- Purpose: closes a motor controller's case on a drone's arm. The mechanic opens it to unscrew the motor's leads.
- Datum: motor axis x = 0, arm axis z = 0, x outward.
- Case: top face at z = 32.2, from x = -146 to -56, 40 mm wide. M2.5 threads at x = -141 and -59.5, y = ±15.
- A silicone gasket of 1 mm lies on that face and wants squeezing by a fifth. It has a hole of 4.8 mm at each screw.
- Capacitors at the inboard end reach z = 34.4.
- The motor's leads leave at the outboard end through a soft seal, which the lid must press down.
- The motor's rim, 97 mm in diameter, stands beside it; blades sweep above z = 60.
- Rain, dust, vibration. 800 a year.

The lid carries no load beyond its gasket, but it needs a raised part and exact stops. That suits an injection moulding in glass-filled nylon, parted at the underside.

The plate is 2 mm thick with its underside at z = 33. At each screw a boss of 4.6 mm stands 0.8 mm down to the case. The screws pull these on to metal, so beside them the gasket always ends at 0.8 mm, a fifth squeezed, however hard somebody tightens them.

Between the screws a flat plate alone would be too limp to hold that. Solid silicone squeezed by a fifth pushes back with at least 0.3 MPa, which is 1.2 N per mm of length on the case's two side walls of 2 mm. From the hump to the outboard screws, over 43.5 mm, it would bow by 5 × 1.2 × 43.5⁴ / (384 × 5500 × 26.7) = 0.38 mm. The squeeze is only 0.2 mm, so rain would get in along the sides. The plate therefore has a rib along each side, 1.5 mm thick at its foot, with 1° of draft, up to z = 43. The ribs start in the hump's slope at x = -112, so that no limp strip is left at its toe, and run to x = -56. They pass the heads of the outboard screws with 0.5 mm to spare, and rain runs off between their open ends.

The gasket's designer is asked for closed-cell silicone sponge, still 1 mm thick, which pushes back with about 0.05 MPa. Even over the whole 81.5 mm between the screws the bow is then 5 × 0.2 × 81.5⁴ / (384 × 5500 × 547) = 0.04 mm. Solid silicone would make it six times as much, 0.23 mm, and open the joint in spite of the ribs.

Over the capacitors the lid rises to z = 43, with sloping walls that also give the draft. Inside it clears them by 6.6 mm and stays far below the blades. The two inboard screws would end up under this hump, so it has a bay at each for the head and the key. The hump's inside corners are rounded by half the wall.

Outboard the plate runs on to x = -50, 6 mm past the case, as a small roof over the leads. That leaves 1.5 mm to the motor's rim.

The part in CadQuery (millimetres):

```python
"""Controller lid."""

import math
import cadquery as cq

CLEAR = {2.5: 2.9, 3: 3.4, 4: 4.5, 5: 5.5}
ESC_X = (-146, -56)
ESC_W = 40
ESC_Z = (8, 32.2)
LID_SCREWS = [(x, y) for x in (-141, -59.5) for y in (-15, 15)]
LID_Z, LID_T, LID_END, HUMP_X, HUMP_TOP_X, HUMP_W, HUMP_Z = 33, 2, -50, -103, (-141, -114), 38.4, 43
LID_BOSS = 4.6
LID_RIB_X, LID_RIB_Y = (-112, -56), (17.9, 19.4)  # from the hump's slope past the outboard screws, outside their heads


def rounded(length, width, radius):
    return cq.Sketch().rect(length, width).vertices().fillet(radius)


def hump(wall=0.0):
    """The rise over the capacitors, or the room under it."""
    sections = []
    for xs, width, z in (((ESC_X[0] + 1, HUMP_X), HUMP_W, LID_Z + LID_T), (HUMP_TOP_X, HUMP_W - 3, HUMP_Z)):
        if wall:
            section = cq.Sketch().rect(xs[1] - xs[0] - wall, width - 1.5 * wall)
        else:
            section = rounded(xs[1] - xs[0], width, 3)
        sections.append(section.moved(cq.Location((sum(xs) / 2, 0, z - wall))))
    body = cq.Workplane("XY").placeSketch(*sections).loft(ruled=True)

    # for the rear screws
    size, radius = 13.6 + 1.6 * wall, 2.8 + 0.8 * wall
    height = HUMP_Z - LID_Z + wall
    flare = height * math.tan(math.radians(2))
    for x, y in LID_SCREWS[:2]:
        bay = (
            cq.Workplane("XY", origin=(x - 4, y + math.copysign(4, y), LID_Z + LID_T - 1.5 * wall))
            .placeSketch(
                rounded(size, size, radius),
                rounded(size + 2 * flare, size + 2 * flare, radius + flare).moved(cq.Location((0, 0, height))),
            )
            .loft(ruled=True)
        )
        body = body.cut(bay)
    return body


def is_ridge(edge):
    """Whether an edge of the room is a corner above its open foot, not a seam in the rounding of a bay."""
    span = edge.BoundingBox()
    return span.zmax > LID_Z + 1 and max(span.xlen, span.ylen) > 0.5


plate = (
    cq.Workplane("XY", origin=((ESC_X[0] + LID_END) / 2, 0, LID_Z))
    .placeSketch(rounded(LID_END - ESC_X[0], ESC_W, 1.5))
    .extrude(LID_T, taper=10)
)

# ribs that keep the plate straight on its gasket
ribs = (
    cq.Workplane("XY", origin=(0, 0, LID_Z + LID_T))
    .pushPoints([(sum(LID_RIB_X) / 2, side * sum(LID_RIB_Y) / 2) for side in (1, -1)])
    .rect(LID_RIB_X[1] - LID_RIB_X[0], LID_RIB_Y[1] - LID_RIB_Y[0])
    .extrude(HUMP_Z - LID_Z - LID_T, taper=1)
)

# the room's corners are rounded by half of the wall round it
room = hump(LID_T).edges().filter(is_ridge).fillet(0.5 * LID_T)

bosses = (
    cq.Workplane("XY", origin=(0, 0, ESC_Z[1]))
    .pushPoints(LID_SCREWS)
    .circle(LID_BOSS / 2)
    .extrude(LID_Z - ESC_Z[1])
)
holes = (
    cq.Workplane("XY", origin=(0, 0, ESC_Z[1]))
    .pushPoints(LID_SCREWS)
    .circle(CLEAR[2.5] / 2)
    .extrude(LID_Z + LID_T - ESC_Z[1])
)

lid = plate.union(hump()).union(ribs).cut(room).union(bosses).cut(holes)

result = lid
```
